Behind a robot joint's gear, this part holds the motor and keeps gear grease out of it. Measure z from the gear ring's rear face. The Ø70 ring is 7.5 thick and carries sixteen M3 screw heads, 3 high, on 62 mm, evenly spaced from 11.25°. The gear's cup and cam turn inside it, out to Ø51 and flush with its rear face. Ahead of the ring a spigot of Ø70.8, which starts from a shoulder at z = −17.2 and tapers to Ø70 between z = −10.1 and −9.1, has M3 threads at z = −12.7, at 45, 180 and 315°, and an O-ring lies at the ring's front edge. The stator is 70 mm across with 17 mm of iron and 4.5 mm end turns. Its heat must leave through this part, and its torque peaks at 1.6 N m. The Ø44 rotor turns inside it from z = 9 on, and is hollowed to Ø32 as far as z = 14.5. A 26 × 5 bearing starts at z = 5.5 with a 1 mm spring before it, then a shaft seal, 23 × 3. The rear shield's Ø70.01 spigot begins at z = 31.5, its rim at 38.5 and its M3 threads at 34.3, at 5, 140 and 225°. Everything passes a 76.4 mm bore, 1,200 times a year.

Heat and concentric seats decide this part: 6061 conducts well, and turning cuts the seats true to one axis. The outside is 76 mm and the stator is bonded in a 70.04 bore, which leaves a wall of 3.

Length is the difficulty. Iron and end turns take 26 mm, and must end before the shield at 31.5. A flat wall behind the bearing's seat would push them too far back. So the front end turns lie in a ring-shaped well, 5 deep, turned round the bearing's boss. The iron stops on a 0.6 ledge at z = 9.5. The well is closed, with 4 mm left toward the grease and 1.1 over the pockets for the gear ring's screw heads.

A skirt reaches forward over the gear ring. It is wider where the screw holes are, so that they pass the O-ring untouched, and a ramp beyond them squeezes it. The three front screws are unevenly spaced, and so are the rear ones: each neighbour fits one way only.

The part in build123d (millimetres):

```python
"""Large motor case."""

import functools
import math
from dataclasses import dataclass
from build123d import *

@dataclass(frozen=True)
class Size:
    """One size of joint. Its z runs from the output toward the cap, and its side port points along +x."""

    name: str
    r: float  # radius at mouth and port
    bulge: float  # radius level with the port's axis
    tip: float  # radius at the top of the cap
    neck: float  # port's axis to the mouth
    top: float  # port's axis to the top of the cap
    port: float  # own axis to the port's seam ring
    seam: tuple  # height of the slanted seam: port side, far side
    edge: float  # rounding of the cap
    dish: float  # diameter of the cap's recess
    cap_circle: float
    cap_angles: tuple
    radials: int  # screws round a coupling
    spin: float  # turn of the motor and its boards against the port
    case: float  # pilot of the drive in the housing
    fixing: tuple  # drive to housing: circle, thread
    seal: float  # bore of the output seal
    roller: tuple  # crossed-roller bearing: outside, screw circle, inner ring
    output: tuple  # flange to inner ring: circle, thread
    frame: int  # catalogue size of the strain-wave gear
    spline: tuple  # circular spline: outside, width, screw circle, screws
    lip: tuple  # the circular spline's pilot: diameter, length
    cup: tuple  # flexspline: outside, length
    boss: tuple  # the flexspline's boss: bore, outside, dowel circle
    cup_screws: tuple  # flexspline to inner ring: circle, thread, screws
    motor: tuple  # stator outside, rotor outside
    stack: tuple  # the stator: length of its iron, height of its end turns
    torque: tuple  # N m: rated and peak at the joint, rated at the motor
    wave: tuple  # the brake's wave washer: thickness, free height, newtons
    slip: float  # N m at the rotor to which the brake's nut is set

    @property
    def plug(self):
        return 2 * self.r - 9

    @property
    def collar(self):
        return 2 * (self.r - RING_T)

    @property
    def mouth(self):
        return 2 * self.r - 4

    @property
    def room(self):
        return 2 * (self.r - HOUSING_WALL)

    @property
    def motor_z(self):
        """Back of the circular spline, from the mouth."""
        return ROLLER_W + self.cup[1]

    @property
    def seat_z(self):
        """Front of the circular spline, from the mouth."""
        return self.motor_z - self.spline[1]

    @property
    def lap_screw_z(self):
        """The radial screws between motor case and gear case, from the mouth."""
        return self.seat_z - self.lip[1] - LAP_SCREW_BACK

    @property
    def lap_z(self):
        """End of the motor case's skirt, from the mouth."""
        return self.lap_screw_z - LAP_SCREW_EDGE

    @property
    def lap(self):
        """The gear case's spigot where those screws enter it."""
        return self.spline[0] + LAP_RELIEF

    @property
    def stator_z(self):
        """Front of the stator's iron, from the back of the circular spline."""
        return COIL_END - sum(self.stack)

    @property
    def shield_z(self):
        """Top of the end shield, from the mouth."""
        return self.motor_z + MOTOR_L

    @property
    def seam_slope(self):
        return math.degrees(math.atan2(self.seam[0] - self.seam[1], 2 * self.r))


LARGE = Size("Large", 46, 47.5, 45, 54, 59, 52, (48.5, 31.5), 7, 62, 76, (0, 120, 240), radials=16, spin=35, case=76.4, fixing=(82, 3), seal=80, roller=(70, 64, 51), output=(42, 4),
             frame=20, spline=(70, 7.5, 62, 16), lip=(54, 3), cup=(51, 29), boss=(16, 32, 27), cup_screws=(24, 5, 8), motor=(70, 44), stack=(17, 4.5), torque=(52, 107, 0.76), wave=(0.5, 2, 85), slip=0.8)
CLEAR = {2: 2.4, 2.5: 2.9, 3: 3.4, 4: 4.5, 5: 5.5, 6: 6.6}
SUNK_HEAD, SUNK_BELOW = 6.72, 0.2  # ISO 10642 M3, and how far it lies under a round face
PLAY, GLUE_GAP, LEAD_IN, BREAK = 0.03, 0.04, 0.5, 0.3
BEARING_PLAY = 0.02  # of a bearing ring that must be free to slide
RING_T = 1.2
HOUSING_WALL = 3.2
ROLLER_W = 13
SPLINE_POCKET = (5.9, 3.4)
LAP_SCREW_BACK, LAP_SCREW_EDGE, LAP_SCREW_ANGLES = 2.2, 4.5, (45, 180, 315)  # uneven, so that the motor goes on one way only
LAP_RELIEF = 0.8
LAP_RAMP = (2.4, 1.4)
MOTOR_L = 39.5
MOTOR_WALL = 9.5
COIL_END = 31
COIL_GAP = 0.5
STATOR_LEDGE = 0.6
BALL_BOSS = 31
BALL = (17, 26, 5)
ROTOR_SEAL = (17, 23, 3)
FRONT_BALL_Z = 5.5
PRELOAD_T = 1
SHIELD_RIM = 1
SHIELD_SCREW_Z = -5.2
SHIELD_SCREW_ANGLES = (105, 190, 330)


def polar(r, angle):
    return r * math.cos(math.radians(angle)), r * math.sin(math.radians(angle))


def circle_angles(count, half=False):
    return [(k + 0.5 * half) * 360 / count for k in range(count)]


def on_circle(d, angles):
    return [polar(d / 2, a) for a in angles]


def corners(profile):
    """(radius, z) of a turned profile whose points are (diameter, z) or (diameter, z, chamfer)."""
    points, out = [Vector(p[0] / 2, p[1]) for p in profile], []
    for k, (p, given) in enumerate(zip(points, profile)):
        beside = (points[k - 1], points[(k + 1) % len(points)])
        out += [p + (q - p).normalized() * given[2] for q in beside] if len(given) > 2 else [p]
    return [(round(p.X, 4), round(p.Y, 4)) for p in out]


def half_section(profile):
    return Face(Wire.make_polygon([(r, 0, z) for r, z in corners(profile)]))


def spun(profile):
    return Solid.revolve(half_section(profile), 360, Axis.Z)


def band(inside, outside, z0, z1):
    return [(inside, z0), (outside, z0), (outside, z1), (inside, z1)]


def bored(d, depth):
    return spun(band(0, d, -depth, 0.5))


def countersunk(depth):
    top = SUNK_HEAD + 2 * SUNK_BELOW
    return spun([(0, 0.5), (top + 1, 0.5), (CLEAR[3], (CLEAR[3] - top) / 2), (CLEAR[3], -depth), (0, -depth)])


def radial(d, z, angle):
    """A place on a cylinder, with its z pointing outward."""
    return Rot(0, 0, angle) * Pos(d / 2, 0, z) * Rot(0, 90, 0)


def below(points, z):
    return [Pos(x, y, z) * Rot(180, 0, 0) for x, y in points]


def spline_points(s):
    return on_circle(s.spline[2], circle_angles(s.spline[3], half=True))


def lap_screw_places(d, z):
    return [radial(d, z, a) for a in LAP_SCREW_ANGLES]


def coil_well(s):
    """The ring that is sunk into the motor case's wall for the front end turns: inside, outside, floor. A short motor needs none."""
    floor = s.stator_z - s.stack[1] - COIL_GAP
    return (BALL_BOSS, s.motor[0] + GLUE_GAP - 2 * STATOR_LEDGE, floor) if floor < MOTOR_WALL else None


def motor_case_profile(s):
    """z = 0 bears on the circular spline."""
    outside, stator, skirt, front, end = s.case - 0.4, s.motor[0] + GLUE_GAP, s.spline[0] + BEARING_PLAY, s.lap_z + 0.2 - s.motor_z, MOTOR_L - SHIELD_RIM
    ball, floor = BALL[1] + BEARING_PLAY, FRONT_BALL_Z - PRELOAD_T
    seal_z, relief, (foot, top) = floor - ROTOR_SEAL[2], s.lap + 2 * PLAY, (-s.spline[1] - before for before in LAP_RAMP)
    ledge = [(stator - 2 * STATOR_LEDGE, z) for z in (s.stator_z, MOTOR_WALL) if s.stator_z > MOTOR_WALL]
    return [(BALL[0] + 2, 0.5), (s.cup[0] + 1, 0.5), (s.cup[0] + 1, 0), (skirt, 0), (skirt, top), (relief, foot), (relief, front, LEAD_IN), (outside, front, BREAK), (outside, end, BREAK),
            (stator, end, LEAD_IN), (stator, s.stator_z), *ledge, (ball, MOTOR_WALL, BREAK), (ball, floor), (ROTOR_SEAL[1], floor, BREAK), (ROTOR_SEAL[1], seal_z), (BALL[0] + 2, seal_z)]


def shield_screw_places(d, z):
    return [radial(d, z + SHIELD_SCREW_Z, a) for a in SHIELD_SCREW_ANGLES]


def motor_case_screw_places(s):
    """Radial screws into the gear case and into the end shield."""
    return lap_screw_places(s.case - 0.4, s.lap_screw_z - s.motor_z) + [Rot(0, 0, s.spin) * p for p in shield_screw_places(s.case - 0.4, MOTOR_L)]


@functools.cache
def make_motor_case(s):
    with BuildPart() as case:
        revolve(half_section(motor_case_profile(s)), Axis.Z)
        if well := coil_well(s):
            revolve(half_section(band(*well, MOTOR_WALL)), Axis.Z, mode=Mode.SUBTRACT)
        with Locations(*below(spline_points(s), 0)):
            add(bored(*SPLINE_POCKET), mode=Mode.SUBTRACT)
        with Locations(*motor_case_screw_places(s)):
            add(countersunk(5), mode=Mode.SUBTRACT)
    return case.part


result = make_motor_case(LARGE)
```
